- One half of a toy robot's black upper arm, between shoulder ball and forearm; a mirrored half meets it on the seam.
- Datum: the ball's centre, on the seam; x outward, z up, depth from the seam. Sizes in mm.
- The ball is 25 across. Its inner faces lie 3.1 from the seam, and its opening runs to 56° above and below x.
- A boss 5.2 across passes through at the datum.
- The arm is posed by hand, 14° up and 18° down, and must stop there. It weighs 20 g, centred 35 from the datum, and must stay where it is put. An O-ring, 5.3 × 1.8, squeezed to 1.5 against the ball's face, provides the friction.
- The forearm clamps on at (27.3, −11.5): boss 5.3 across, clamping face 1.5 from the seam.
- Needed: 200,000 a year.

Holding the arm up takes at most 0.02 × 9.81 × 35 = 7 mN·m, a light task for a squeezed ring. The main problem is fitting ring, pivot and stops inside a small ball.

A blade 3 mm thick enters the ball, with 0.1 mm to spare. It is round about the pivot, at 7 mm radius, with a 5.5 mm hole for the boss. The ring lies in a recess whose floor is 1.6 mm from the seam, which leaves it the 1.5 mm it needs. The blade's edges lie 42° above and 38° below x. They meet the ball's opening after 14° and 18°, so no separate stops are needed.

Outside, the arm swells to 8.5 mm deep and is hollowed to a 1.4 mm wall, of which 0.8 mm is left under the sunk stripe. It is cut back to clear the ball by 0.25 mm. A 1.5 mm tang goes into the forearm. Ball and forearm clamp the two ABS mouldings together, so they need no screws of their own.

The model, in CadQuery:

```python
"""Upper arm A."""

import math
import cadquery as cq

THIN = 1.6  # usual wall of the limbs; this part's is 0.2 thinner
DRAFT = 0.7
RELIEF, BEVEL = 0.6, 1  # depth of the sunk stripe; width of its sloping edges
FIT = 0.1  # gap at each face of a trapped piece
LEAD_IN = 0.3  # chamfer on pegs and bores
BOSS_D = 5.2
GLAND = 1.5
GLAND_W = 2.25
BALL_R = 12.5
BLADE_T, BLADE_R, BLADE_EDGES = 3, 7, (-38, 42)  # half of the upper arm's blade in the ball
TANG_T, TANG_R = 1.5, 5  # its tang in the forearm
UPPER_ARM = [(5, 9), (11, 10.3), (17, 8.8), (22, 4.6), (24, -2), (21, -8.5), (14, -10.6), (7, -8.5), (3, 0)]
UPPER_ARM_PEAK, UPPER_ARM_DEPTH = (16, 0), 8.5
UPPER_STRIPE, UPPER_STRIPE_W = [(13, 6.8), (15.4, 6), (17.5, 4.4)], 2
ARM_SCREW = (27.3, -11.5)


def swell(n, wide, high, steps, lean):
    """Even steps along a quarter of a superellipse of fullness n, from its foot to its crown, as shares of its width and height; it leans in from the foot, for draft."""
    turns = [k * math.pi / 400 for k in range(201)]
    fine = [(math.cos(t) ** (2 / n) * (1 - math.tan(math.radians(lean)) * high / wide * math.sin(t) ** (2 / n)), math.sin(t) ** (2 / n)) for t in turns]
    run = [0]
    for a, b in zip(fine, fine[1:]):
        run.append(run[-1] + math.hypot((b[0] - a[0]) * wide, (b[1] - a[1]) * high))
    spots = []
    for k in range(steps):
        s = run[-1] * k / steps
        i = max(j for j, r in enumerate(run) if r <= s)
        share = (s - run[i]) / (run[i + 1] - run[i])
        spots.append(tuple(a + (b - a) * share for a, b in zip(fine[i], fine[i + 1])))
    return spots


def area_sign(points):
    """1 for a polygon that runs anticlockwise, -1 for a clockwise one."""
    return math.copysign(1, sum(a[0] * b[1] - a[1] * b[0] for a, b in zip(points, points[1:] + points[:1])))


def contour(points, inset=0):
    """A closed curve through points, moved inward by inset."""
    curve = cq.Edge.makeSpline([cq.Vector(*p) for p in points], periodic=True)
    if not inset:
        return curve
    inward = cq.Vector(0, 0, inset * area_sign(points))
    spots = [k / (2 * len(points)) for k in range(2 * len(points))]
    return cq.Edge.makeSpline([curve.positionAt(t) + inward.cross(curve.tangentAt(t)) for t in spots], periodic=True)


def pillow(points, peak, height, n, inset=0, past=0.5):
    """A smooth half body that swells from an outline to its peak. With inset: the same under its skin, reaching past the plane."""
    peak, high = cq.Vector(*peak), height - inset
    wide = min((cq.Vector(*p) - peak).Length for p in points)
    past = past if inset else 0
    rim = contour(points, inset).translate(peak * -1)
    rings = [
        cq.Wire.assembleEdges([rim.scale(s).translate(peak + cq.Vector(0, 0, h * (high + past) - past))])
        for s, h in swell(n, wide, high, 10, 1.5)
    ]
    return cq.Solid.makeLoft(rings)


def grown(points, grow):
    """A polygon's corners, anticlockwise, with each side moved outward."""
    if area_sign(points) < 0:
        points = points[::-1]
    corners = [cq.Vector(*p) for p in points]
    normals = [(b - a).normalized().cross(cq.Vector(0, 0, 1)) for a, b in zip(corners, corners[1:] + corners[:1])]
    return [p + (m + n) * (grow / (1 + m.dot(n))) for p, m, n in zip(corners, normals[-1:] + normals, normals)]


def band(points, width):
    """The outline of a strip along a line of points, with pointed ends."""
    path = [cq.Vector(*p) for p in points]
    ways = [(b - a).normalized() for a, b in zip(path, path[1:])]
    sides = [(u + v).cross(cq.Vector(0, 0, width / 2 / (1 + u.dot(v)))) for u, v in zip(ways[:1] + ways, ways + ways[-1:])]
    corners = [
        path[0] - ways[0] * (width / 3),
        *(p + s for p, s in zip(path, sides)),
        path[-1] + ways[-1] * (width / 3),
        *(p - s for p, s in zip(path[::-1], sides[::-1])),
    ]
    return [(p.x, p.y) for p in corners]


def depth(body, at):
    """How far a body stands out from the plane at a place."""
    line = cq.Edge.makeLine(cq.Vector(at.x, at.y, -1), cq.Vector(at.x, at.y, 20))
    return max(v.Z for v in line.intersect(body).Vertices())


def bevelled(points, low, high, bevel):
    """A polygon's prism, whose sides slope outward by bevel between two skins."""
    def ring(grow, height):
        corners = grown(points, grow)
        sides = [[a + (b - a) * (k / 4) for k in range(5)] for a, b in zip(corners, corners[1:] + corners[:1])]
        return cq.Wire.assembleEdges([
            cq.Edge.makeSpline([cq.Vector(p.x, p.y, height(p)) for p in side], parameters=[0, 1, 2, 3, 4])
            for side in sides
        ])

    half = bevel / 2
    return cq.Solid.makeLoft(
        [
            ring(-half, lambda at: -8),
            ring(-half, lambda at: depth(low, at) - 0.15),
            ring(half, lambda at: depth(high, at) + 0.15),
            ring(half, lambda at: 55),
        ],
        True,
    )


def sunk(points, skin):
    """What a recess takes off a skin; skin gives the body at a depth under it."""
    low, high = skin(RELIEF), skin(0)
    return cq.Workplane(obj=bevelled(points, low, high, BEVEL)).cut(cq.Workplane(obj=low))


def blade_edge(angle, radius):
    return radius * math.cos(math.radians(angle)), radius * math.sin(math.radians(angle))


def bulb(inset=0):
    return pillow(UPPER_ARM, UPPER_ARM_PEAK, UPPER_ARM_DEPTH, 2.4, inset)


def upper_arm_form(inset=0):
    r = BALL_R + 0.25 + inset
    ball = cq.Solid.makeCone(r, r + 13 * math.tan(math.radians(DRAFT)), 13, cq.Vector(0, 0, -1))
    return cq.Workplane(obj=bulb(inset)).cut(cq.Workplane(obj=ball))


def make_upper_arm_a():
    """Half of the black upper arm, with its blade for the ball and its tang for the forearm."""
    blade = (
        cq.Workplane("XY")
        .polyline([(0, 0), blade_edge(BLADE_EDGES[0], BALL_R + 1), (BALL_R + 1.5, -4), (BALL_R + 1.5, 4), blade_edge(BLADE_EDGES[1], BALL_R + 1)])
        .close()
        .extrude(BLADE_T)
        .union(cq.Workplane("XY").circle(BLADE_R).extrude(BLADE_T))
    )
    tang = (
        cq.Workplane("XY")
        .polyline([(17.5, -8), (21.5, -0.5), (ARM_SCREW[0] + 2.5, ARM_SCREW[1] + 3), (ARM_SCREW[0] - 2, ARM_SCREW[1] - 3.5)])
        .close()
        .extrude(TANG_T)
        .union(cq.Workplane("XY").center(*ARM_SCREW).circle(TANG_R).extrude(TANG_T))
    )
    bores = cq.Workplane("XY", origin=(0, 0, -1)).pushPoints([(0, 0), ARM_SCREW]).circle((BOSS_D + 0.3) / 2).extrude(6)

    # for a friction ring
    r, floor = (BOSS_D + 2 * GLAND_W - FIT) / 2, BLADE_T + FIT - GLAND
    gland = (
        cq.Workplane("XZ")
        .polyline([(0, floor), (r, floor), (r, BLADE_T - LEAD_IN), (r + LEAD_IN + 0.2, BLADE_T + 0.2), (0, BLADE_T + 0.2)])
        .close()
        .revolve(360, (0, 0, 0), (0, 1, 0))
    )

    half = (
        upper_arm_form()
        .cut(sunk(band(UPPER_STRIPE, UPPER_STRIPE_W), bulb))
        .union(blade)
        .union(tang)
        .cut(upper_arm_form(THIN - 0.2))
        .cut(bores)
        .cut(gland)
    )
    # drawn flat, then stood up with its open side to the back
    return half.rotate((0, 0, 0), (1, 0, 0), 90)


result = make_upper_arm_a()
```
